This cross frame stiffens the drone's pod and is the wall that the batteries rest against. Heights are from the pod's seam, widths about its centreline.

The shell around it is 177 mm wide inside at the seam, with its floor at −107. The wing saddle's underside is at +28. From −8 to +5, the deck's longerons fill everything beyond 85.5 mm from the centreline, or 85.2 mm at their lower edges. They come down past the frame when the deck is put on.

The packs are 115 mm wide, with upright edges rounded to 8 mm, and stand from −82 to +3. They press aft with 170 N at 4 g. A tray tongue 90 mm wide, from −85 to −82, passes through, and so do the power leads that climb to a socket panel just ahead. That panel has 4 mm pegs at ±54, height 16. Cable looms pass at ±70, height −50, and main leads of 5.5 mm at ±75, height −22.

It may get damp. 100 a year.

Every feature here is an outline or a hole in one plane, so I cut it by laser from 4 mm plywood and varnish it. Plywood also bonds well to the shell, deck and tray.

The central window is 90 mm wide and runs from −85 to 22.5. It passes the tray tongue and the leads, yet leaves 12.5 mm of frame behind each edge of the packs, of which 4.5 mm meets their flat back. Over their 85 mm height the 170 N makes only 0.22 MPa there. The bridge left above the window is just over 5 mm high; the saddle is bonded along it.

The outer edge stands 0.15 mm off the shell for adhesive. It follows the narrower, rear face, because the pod tapers aft and a square laser edge would otherwise jam. Notches, open at the top, clear the longerons by about 0.5 mm at the seam and underneath, but by only 0.1 mm at their lower inner edges, which lean inward. If the deck binds there, sand the plywood.

Upright slots of 28 x 12 mm pass the looms, 12 mm holes the main leads, and 4.3 mm holes locate the panel's pegs.

The part in build123d (millimetres):

```python
"""Stop frame."""

import math
from bisect import bisect
from itertools import accumulate
from build123d import *

BOND = 0.15  # glue line
SEAM = 0.08  # each shell stands this far from its parting plane
SKIN = 1.0
FRAME_PLY = 4
WING = Location((432, 0, 300), (0, 3, 0))
HALF_SPAN = 1250
PANEL_JOINT = 385
ROOT_CHORD = 280
TIP_CHORD = 182
TIP_SETBACK = 76
CAMBER, WING_THICK = 0.035, 0.13
POD_Z = 255
POD = Pos(0, 0, POD_Z)
POD_ROWS = [  # x, half width, bottom, top, widest line, fullness above, fullness below
    (-62, 6, -33, -21, -27, 2, 2), (-45, 31, -55, 0, -22, 2.1, 2.1), (-15, 52, -73, 19, 0, 2.2, 2.4), (17, 65, -85, 45, 0, 2.3, 2.6),
    (62, 78, -92, 69, 0, 2.4, 2.8), (107, 87, -96, 80, 0, 2.4, 3), (173, 93, -98, 85, 0, 2.4, 3), (240, 95, -100, 81, 0, 2.4, 3),
    (305, 95, -102, 72, 0, 2.5, 3), (385, 95, -104, 64, 0, 2.6, 3), (457, 95, -106, 64, 0, 2.6, 3), (541, 93, -108, 62, 0, 2.6, 3),
    (633, 86, -109, 52, 0, 2.6, 2.9), (690, 75, -109, 38, 0, 2.5, 2.7), (715, 68, -107, 34, -4, 2.4, 2.6), (740, 60, -101, 30, -14, 2.3, 2.4),
    (766, 48, -91, 17, -26, 2.2, 2.2), (792, 31, -72, -2, -34, 2, 2)]
POD_WALL = 1.4
POD_DRAFT = {1: 1.5, -1: 2.5}
POD_FIT = POD_WALL + BOND
LONGERON, LONGERON_LAP = 4.2, 8  # in from the pod's side, down from its rim
FRAMES = (62, 215, 385, 520, 592, 672)
TRAY_Z = -85
TRAY_TONGUE = 90
PACK_SOCKET_Y = 75
PACK_SOCKET_Z = -16
MAIN_SOCKET = (26, 14, 22)
MAIN_PITCH = 12
LEAD_HOLE = 12
PANEL_PEGS = [(-54, 16), (54, 16)]
LOOM_Y, LOOM_Z = 70, -50  # cable holes in the frames
ARMING_PEGS = [(66, 23), (77, 23)]


def point(place, *xyz):
    return (place * Pos(*xyz)).position


def foil(chord, camber, thick, side, off, end=1.0, count=16):
    """Points of a NACA four-digit section, upper (side 1) or lower (-1), standing off the skin's inner face by off."""
    def at(u):
        x = u * u
        half = 5 * thick * (0.2969 * u - 0.126 * x - 0.3516 * x ** 2 + 0.2843 * x ** 3 - 0.1036 * x ** 4)
        mean = camber * (1 - ((x - 0.4) / (0.4 if x < 0.4 else 0.6)) ** 2)
        return complex(x, mean + side * half) * chord
    points = [(-off - chord / 1500, 0)]  # draft at the parting
    for k in range(1, count + 1):
        u = math.sqrt(end) * k / count
        along = at(u + 1e-5) - at(u - 1e-5)
        p = at(u) + side * off * 1j * (1 if u == 1 else along / abs(along))
        points.append((p.real, p.imag + side * SEAM))
    return points


def wing(y):
    """Leading edge, chord, camber and thickness at a span station."""
    share = max(y - PANEL_JOINT, 0) / (HALF_SPAN - PANEL_JOINT)
    return TIP_SETBACK * share, ROOT_CHORD + (TIP_CHORD - ROOT_CHORD) * share, CAMBER, WING_THICK


def panel_z(panel, x, y, side, off=SKIN):
    x0, *section = panel(y)
    row = foil(*section, side, off, count=200)
    k = min(max(bisect([p[0] for p in row], x - x0), 1), 200)
    (xa, za), (xb, zb) = row[k - 1], row[k]
    return za + (zb - za) * (x - x0 - xa) / (xb - xa)


def pod_row(x):
    """The pod's sizes at a station, on a curve through the rows that never overshoots them."""
    root = lambda v: math.sqrt(v - POD_ROWS[0][0] + 1)
    knots = [root(r[0]) for r in POD_ROWS]
    k = min(max(bisect(knots, root(x)) - 1, 0), len(knots) - 2)
    h = knots[k + 1] - knots[k]
    t, sizes = (root(x) - knots[k]) / h, []
    for column in list(zip(*POD_ROWS))[1:]:
        rates = [(b - a) / (v - u) for a, b, u, v in zip(column, column[1:], knots, knots[1:])]
        slopes = [rates[0], *(2 * p * q / (p + q) if p * q > 0 else 0 for p, q in zip(rates, rates[1:])), rates[-1]]
        sizes.append((1 + 2 * t) * (1 - t) ** 2 * column[k] + t * (1 - t) ** 2 * h * slopes[k] + t * t * (3 - 2 * t) * column[k + 1] + t * t * (t - 1) * h * slopes[k + 1])
    return sizes


def pod_arch(x, side, inset=0.0, gap=0.0):
    """The upper (side 1) or lower (-1) half of the pod's outline, inset from its outer face and gap off its widest line."""
    half, z0, z1, mid, above, below = pod_row(x)
    lean = [math.hypot(1, b - a) for a, b in zip(pod_row(x - 0.5), pod_row(x + 0.5))]
    half, mid = half - inset * lean[0], mid + side * gap
    high, power = (z1 - inset * lean[2] - mid, above) if side > 0 else (z0 + inset * lean[1] - mid, below)
    draft = math.tan(math.radians(POD_DRAFT[side]))
    fine = []
    for k in range(401):
        c, rise = math.cos(k * math.pi / 400), math.sin(k * math.pi / 400) ** (2 / power) if 0 < k < 400 else 0
        fine.append(complex((half - draft * abs(high) * rise) * math.copysign(abs(c) ** (2 / power), c), mid + high * rise))
    run = [0, *accumulate(abs(b - a) for a, b in zip(fine, fine[1:]))]
    spots = [(min(bisect(run, s), 400) - 1, s) for s in (run[-1] * k / 12 for k in range(13))]
    points = [fine[i] + (fine[i + 1] - fine[i]) * (s - run[i]) / (run[i + 1] - run[i]) for i, s in spots]
    ways = [Vector(0, -draft, way * side) * (run[-1] / 12) for way in (1, -1)]
    return Edge.make_spline([Vector(x, p.real, p.imag) for p in points], ways, parameters=list(range(13)), scale=False)


def pod_outline(x, inset=0.0):
    return Wire([pod_arch(x, side, inset) for side in (1, -1)])


IN_POD = POD.inverse()
LEAD_Z = PACK_SOCKET_Z - MAIN_PITCH / 2


def saddle_z(x):
    """The underside of the deck's saddle."""
    local = x + FRAME_PLY / 2 - WING.position.X
    return point(IN_POD * WING, local, 0, panel_z(wing, local, 0, -1, SKIN + 2 + BOND)).Z


k = 4
top = saddle_z(FRAMES[4])
windows = [(TRAY_TONGUE / 2, TRAY_Z, 22.5)]
loom = True

x = FRAMES[k]
smaller = x - FRAME_PLY / 2 if k < 2 else x + FRAME_PLY / 2 if k > 3 else x
with BuildPart() as piece:
    with BuildSketch(Plane.YZ):
        add(Face(Plane.YZ.offset(smaller).to_local_coords(pod_outline(smaller, POD_FIT))))
        with Locations((0, top)):
            Rectangle(300, 100, align=(Align.CENTER, Align.MIN), mode=Mode.SUBTRACT)
        for half, z0, z1 in windows:
            with Locations((0, (z0 + z1) / 2)):
                Rectangle(2 * half, z1 - z0, mode=Mode.SUBTRACT)
        if loom:
            with Locations((-LOOM_Y, LOOM_Z), (LOOM_Y, LOOM_Z)):
                SlotOverall(28, 12, rotation=90, mode=Mode.SUBTRACT)
        if k == 2:
            with Locations((-PACK_SOCKET_Y, PACK_SOCKET_Z), (PACK_SOCKET_Y, PACK_SOCKET_Z)):
                RectangleRounded(MAIN_SOCKET[1] + 2 * BOND, MAIN_SOCKET[0] + 2 * BOND, 2, mode=Mode.SUBTRACT)  # battery sockets
            with Locations(*ARMING_PEGS):
                Circle(2 + BOND, mode=Mode.SUBTRACT)
        if k == 4:
            with Locations(*PANEL_PEGS):
                Circle(2 + BOND, mode=Mode.SUBTRACT)
        if k in (3, 4):
            with Locations((-PACK_SOCKET_Y, LEAD_Z), (PACK_SOCKET_Y, LEAD_Z)):
                Circle(LEAD_HOLE / 2, mode=Mode.SUBTRACT)  # main leads
            with Locations(*((side * (pod_row(smaller)[0] - LONGERON + 9.5), 49.5 - LONGERON_LAP) for side in (-1, 1))):
                Rectangle(20, 100, mode=Mode.SUBTRACT)  # clears the longerons
    extrude(amount=FRAME_PLY / 2, both=True)

result = piece.part
```
